The core carries the windings of a two-pole, 230 V, 50 Hz induction motor of 550 W.
- Rotor: 61.4 mm diameter, 75 mm long. The air gap should be 0.25 to 0.4 mm.
- Housing: an aluminium frame bored 110.00 mm, fitted hot. It must grip the core without a key.
- Windings, in order round the bore: eight main slots, four auxiliary, eight main, four auxiliary. A main slot holds 54 wires of 0.8 mm, an auxiliary slot 100 wires of 0.63 mm. Copper should fill less than half of a slot, and wires must pass in from the bore.
- Flux: 2.7 mWb a pole. Keep the steel near 1.5 T or below.
- Number needed: 20,000 a year.

Alternating flux calls for thin sheet, so the core is a stack of 0.5 mm M400-50A laminations, stamped and interlocked to 75 mm. The bore is 62 mm, which leaves a 0.3 mm gap. The outside is 110.09 mm, for a 0.09 mm shrink fit.

The 24 slots widen outward, so each tooth keeps an even 3.7 mm. At the peak a tooth carries π/2 × 2.7 mWb / (12 × 3.7 × 75 mm²), about 1.3 T. Half the pole's flux returns through the ring behind the slots, which is 11.9 mm deep: 1.35 mWb / (11.9 × 75 mm²) is 1.5 T.

A slot has 68 mm² of room. The main wires fill 40% of it and the auxiliary wires 46%. The 2.2 mm mouth lets the wires in.

CAD program (CadQuery, mm):

```python
"""Stator core."""

import cadquery as cq

CORE_L = 75
STATOR_D = 110
STATOR_BORE = 62
SLOTS = 24
MAIN = dict(slots=16, angle=90, turns=54, wire=0.8, amps=2.2)
AUXILIARY = dict(slots=8, angle=0, turns=100, wire=0.63, amps=1.7)  # 335 V on the 16 uF capacitor


def stator_slots(phase):
    """The slots of one winding: two opposite groups."""
    r, count = STATOR_BORE / 2, phase["slots"] // 2
    group = [phase["angle"] + (k - (count - 1) / 2) * 360 / SLOTS for k in range(count)]
    slot = (
        cq.Workplane("XY")
        .polyline([(r + 1, -2.35), (r + 12, -3.8), (r + 12, 3.8), (r + 1, 2.35)])
        .close()
        .extrude(CORE_L)
    )
    slots = [
        slot.rotate((0, 0, 0), (0, 0, 1), side + angle).val()
        for side in (0, 180)
        for angle in group
    ]
    return cq.Workplane(obj=cq.Compound.makeCompound(slots))


core = (
    cq.Workplane("XY")
    .circle(STATOR_D / 2 + 0.045)  # shrink fit
    .circle(STATOR_BORE / 2)
    .extrude(CORE_L)
    .cut(stator_slots(MAIN))
    .cut(stator_slots(AUXILIARY))
    .polarArray(STATOR_BORE / 2, 180 / SLOTS, 360, SLOTS)
    .rect(4, 2.2)
    .cutThruAll()
)

result = core
```
